Design the pressure body of a throwaway carbon water cartridge. Heights are on its axis; z = 0 lies 25 mm below the head's flat underside.

- Head: a 37 mm seal bore, its mouth at z = 5 with a 1.5 lead-in, for a 32 x 2.5 O-ring. A ring up to 17.7 mm across hangs inside it down to z = 10. A valve stem 15.5 mm off the axis must be held up at z = 19.
- Threaded collar, separate: bore 53.5 mm at z = -5.5, 53.2 at z = 1.
- Foot, separate: its tongue is a cone, 62 mm across at z = -200.5 and 57.8 at -194.5.
- Filter element: 46.7 mm across, loaded from below, top at z = -13, with a 13 mm outlet pipe on the axis up to z = 20. Its length varies by about 1 mm. It must not lift, or turn while the foot is fitted. Water flows down round it.

Cold water at 6.9 bar, for months; 100,000 a year.

Polypropylene welds well and is cheap enough to throw away. The shell is injection moulded in a split cavity round a long core, and is open at the foot for loading. Both ends are made for spin welding, with 0.15 mm a side to melt and room for the flash.

The core needs half a degree of draft, so the wall thins from 4.4 mm at the top to 3.7 at the flare. Hoop stress there, at the wall's mean radius, is 0.69 × 27.9 / 3.7 = 5.2 MPa, low enough for a plastic that creeps. The bore is at least 49.2 mm, which leaves water 1.2 mm or more round the element.

The neck rises to z = 19, where its flat end holds the valve stem. The O-ring groove is centred at z = 10, well inside the seal bore.

Four ribs inside grip the element's edge lightly, so it does not turn with the foot, and let water pass between them. Toes under the ribs touch its top and can crush by 1.2 mm, which takes up a long element.

The part in CadQuery (millimetres):

```python
"""Carbon shell."""

from math import radians, tan
import cadquery as cq

DRAFT = 0.6
CORE_DRAFT = 0.5
PLAY = 0.2
MELT, WELD_LEAD = 0.15, 1.2  # a side, in the spin welds; length of their lead-ins, which trap the flash
RIB_ROOT = 2
THICK_GLAND = 2.1
THICK_GROOVE = 3.3
LEAD_IN = 0.8
LEAD_IN_L = 1.5
SEAL_PLAY = 0.15
CARBON_SEAL_Z = 10
SPIGOT_BORE = 18.5
RIM = -5.5
TOP_R, FLARE_R, FOOT_R = 29, 29.75, 32.5
FLARE, SEAM = -175.5, -200.5
FLARE_STEP = 0.3
FLARE_HOLLOW = 0.5
SEAM_EDGE = 0.6
SHELL_WALL, NECK_WALL = 4.4, 3.6  # the core's draft leaves 3.7 at the flare
FOOT_WALL, LAP, TONGUE, WELD = 4.5, 1.5, 0.9, 6  # the foot's tongue is a cone, WELD high, from LAP inside the seam to a tip TONGUE wide
CRUSH, TOE, NIP, RIB_GRIP = 1.2, 1.6, 0.04, 0.3  # toes crush under a long carbon element, and the ribs grip a short one
COLLAR_SEAT = 26.6
COLLAR_STEP = 1
COLLAR_DRAFT = 1.2
CARBON_TOP = 19
CARBON_SHOULDER = -2.5
BLOCK_R = 21
BLOCK_TOP = -15
END_T = 2
GLUE = 0.35


def lean(height, angle=DRAFT):
    return abs(height) * tan(radians(angle))


def turned(*points):
    """A solid of revolution about Z through (radius, height) points."""
    return cq.Workplane("XZ").polyline(points).close().revolve(360, (0, 0, 0), (0, 1, 0))


def groove(root_r, z, width):
    """The room of an O-ring groove, as a ring to cut."""
    return turned((root_r, z - width / 2), (root_r + 4, z - width / 2 - 0.3), (root_r + 4, z + width / 2 + 0.3), (root_r, z + width / 2))


def ribs(*section):
    """Four drafted ribs of that section, hanging inside a shell."""
    top, bottom = max(z for _, z in section) + 1, min(z for _, z in section) - 1
    root, tip = RIB_ROOT / 2, RIB_ROOT / 2 - lean(top - bottom)
    plate = (
        cq.Workplane("YZ")
        .polyline([(-root, top), (-tip, bottom), (tip, bottom), (root, top)])
        .close()
        .extrude(35, both=True)
    )
    cross = plate.union(plate.rotate((0, 0, 0), (0, 0, 1), 90))
    return cross.intersect(turned(*section))


def toe(r, z):
    """The section of a crush toe at radius r, under a rib's edge at height z."""
    tip = z - CRUSH - NIP
    return (r + TOE * 0.75, z), (r + TOE / 2, tip), (r - TOE / 2, tip), (r - TOE * 0.75, z)


def tongue_r(height):
    """The radius of a foot's tongue at that height above the seam."""
    return FOOT_R - LAP - (FOOT_WALL - TONGUE - LAP) * height / WELD


def shell_wall(bore_top):
    """The body of a cartridge shell from height bore_top down to its welding cone, which has a flash trap at each end."""
    bore, bore_end, lip = TOP_R - SHELL_WALL, FLARE - 12, FOOT_R - LAP + PLAY
    skirt, seam = (FLARE_R + FLARE_STEP, FLARE - FLARE_STEP), (FOOT_R, SEAM + SEAM_EDGE)
    low, high = [(tongue_r(h) - MELT, SEAM + h) for h in (WELD_LEAD, WELD - WELD_LEAD)]
    return (
        cq.Workplane("XZ")
        .polyline([
            seam, (FOOT_R - SEAM_EDGE, SEAM), (lip, SEAM), (lip, low[1]), low, high, (high[0], SEAM + WELD),
            (FOOT_R - FOOT_WALL - PLAY, SEAM + WELD), (bore + lean(bore_end - bore_top, CORE_DRAFT), bore_end), (bore, bore_top),
            (TOP_R, bore_top), (FLARE_R, FLARE), skirt,
        ])
        .sagittaArc(seam, -FLARE_HOLLOW)
        .close()
        .revolve(360, (0, 0, 0), (0, 1, 0))
    )


def collar_seat(z):
    """The radius of the collar's welding bore at that height."""
    return COLLAR_SEAT + lean(COLLAR_STEP - z, COLLAR_DRAFT)


neck, bore_top, weld_top = SPIGOT_BORE - SEAL_PLAY, RIM - 4, COLLAR_STEP - WELD_LEAD
shell = turned(
    (TOP_R, bore_top), (TOP_R, RIM), (collar_seat(RIM) + MELT, RIM), (collar_seat(weld_top) + MELT, weld_top),
    (COLLAR_SEAT - 0.6, COLLAR_STEP - 0.4), (neck, COLLAR_STEP + 0.2), (neck, CARBON_SEAL_Z), (neck - PLAY, CARBON_TOP - LEAD_IN_L),
    (neck - PLAY - LEAD_IN, CARBON_TOP), (neck - NECK_WALL - 2 * PLAY, CARBON_TOP), (neck - NECK_WALL - PLAY, CARBON_SHOULDER),
    (COLLAR_SEAT - NECK_WALL - PLAY, CARBON_SHOULDER), (COLLAR_SEAT - NECK_WALL, RIM - 1), (TOP_R - SHELL_WALL, bore_top),
)
shell = shell.cut(groove(SPIGOT_BORE - THICK_GLAND, CARBON_SEAL_Z, THICK_GROOVE)).union(shell_wall(bore_top))

# Ribs grip the element's edge, also while the foot is spun on; they hold it down and let the water by
cap_r, cap_top, bore = BLOCK_R + GLUE + END_T - RIB_GRIP, BLOCK_TOP + END_T + CRUSH, TOP_R - SHELL_WALL
shell = shell.union(ribs(
    (neck - 2, CARBON_SHOULDER + 1), (bore - 1, CARBON_SHOULDER + 1), (bore + 1, bore_top), (bore + 1, cap_top - 9), (cap_r + 0.1, cap_top - 5),
    (cap_r, cap_top), *toe(BLOCK_R + 0.5, cap_top), (neck + 1, cap_top),
))

result = shell
```
